Two fingers of a prosthetic hand are joined by one 0.8 mm tendon, which runs half round this pulley so that both get the same pull. Taken from the pulley's axis, the two strands should leave about 11.5 to 12 mm to each side, in line with the fingers. A 683 ball bearing (3 x 7 x 3 mm) carries it, midway between two plates 5 mm apart, which end 6.25 mm from the axis on the side of the hand's edge, where the palm's wall is 16.25 mm from it; a 4.2 mm collar holds the bearing's inner ring from each side, and the nearest spacer's surface is 13.8 mm from the axis. The load is 80 N in use and 125 N held. When the fingers are pushed shut by hand the tendon goes slack, and it must find its way back. Twenty a year.

The tendon must not saw into the pulley or leave it when slack. Acetal is light, smooth and easily turned from bar, and rim, groove and bearing seat come out of one set-up, so they run true.

The tendon's centre runs at 11.75 mm, halfway between the two finger lines asked for. The groove is a V, 1.1 mm wide at its root and 3.6 mm at the rim, 2.15 mm deep: a slack tendon slides back down it. That makes the pulley 27 mm across, which still clears the spacer by 0.3 mm. Its width of 4.4 mm leaves 0.3 mm to each plate, less than the tendon's thickness, so the tendon can't drop in between. That holds only as far as the plates reach: the outer strand leaves the pulley 5.5 mm beyond their end, and there a slack tendon can slip over the rim and stay beside the pulley. So the plates' designer is asked to let both follow the rim, up to their top edge, out to 15.7 mm from the axis, and to carry a 1 mm steel pin between them, 14.2 mm outward from the axis and 2.5 mm toward the wrist. The pin then stands 0.4 mm outside the rim, half the tendon's thickness, and low enough to clear the outer strand when the plates tilt, by up to 25 degrees, as the fingers close unevenly. Outside the pin 0.8 mm of plate is left, and 0.55 mm to the palm's wall. The pulley itself needs no change for this, but it mustn't go into a hand whose plates lack the longer ends and the pin.

The bearing is pressed into a seat of 6.92 mm against a 0.7 mm lip. The lip's 5.8 mm opening touches only the outer ring and clears the collar by 0.8 mm. The front is dished 0.7 mm deep, down to the bearing's face.

CAD program (CadQuery, mm):

```python
"""Palm pulley. Dished in front, where its 683 bearing is pressed in down to a lip."""

import cadquery as cq

LEAD_IN, SMALL_CHAMFER = 0.3, 0.2
TENDON = 0.8
BEARING_683_OUTSIDE, BEARING_683_WIDTH = 7, 3
PULLEY_D = 27
PULLEY_CORD_R = 11.75
PULLEY_WIDTH, PULLEY_DISH_D, PULLEY_DISH_SLOPE, PULLEY_LIP_D = 4.4, 21.2, 0.7, 5.8
PULLEY_GROOVE, PULLEY_MOUTH = 1.1, 3.6  # the V leads a slack tendon back to the root; the plates and their pin must keep it from slipping over the rim
PULLEY_SEAT_D = BEARING_683_OUTSIDE - 0.08  # between the plates, the bearing can't leave its seat


def turned(profile):
    """Revolves (radius, z) points about z."""
    return cq.Workplane("XZ").polyline(profile).close().revolve(360, (0, 0, 0), (0, 1, 0))


face, rim, seat, root = PULLEY_WIDTH / 2, PULLEY_D / 2, BEARING_683_WIDTH / 2, PULLEY_CORD_R - TENDON / 2
bore = PULLEY_SEAT_D / 2
pulley = turned([
    (PULLEY_LIP_D / 2, -face), (rim - SMALL_CHAMFER, -face), (rim, SMALL_CHAMFER - face), (rim, -PULLEY_MOUTH / 2), (root, -PULLEY_GROOVE / 2),
    (root, PULLEY_GROOVE / 2), (rim, PULLEY_MOUTH / 2), (rim, face - SMALL_CHAMFER), (rim - SMALL_CHAMFER, face), (PULLEY_DISH_D / 2 + PULLEY_DISH_SLOPE, face),
    (PULLEY_DISH_D / 2, seat), (bore + LEAD_IN, seat), (bore, seat - LEAD_IN), (bore, -seat), (PULLEY_LIP_D / 2, -seat),
])

result = pulley
```
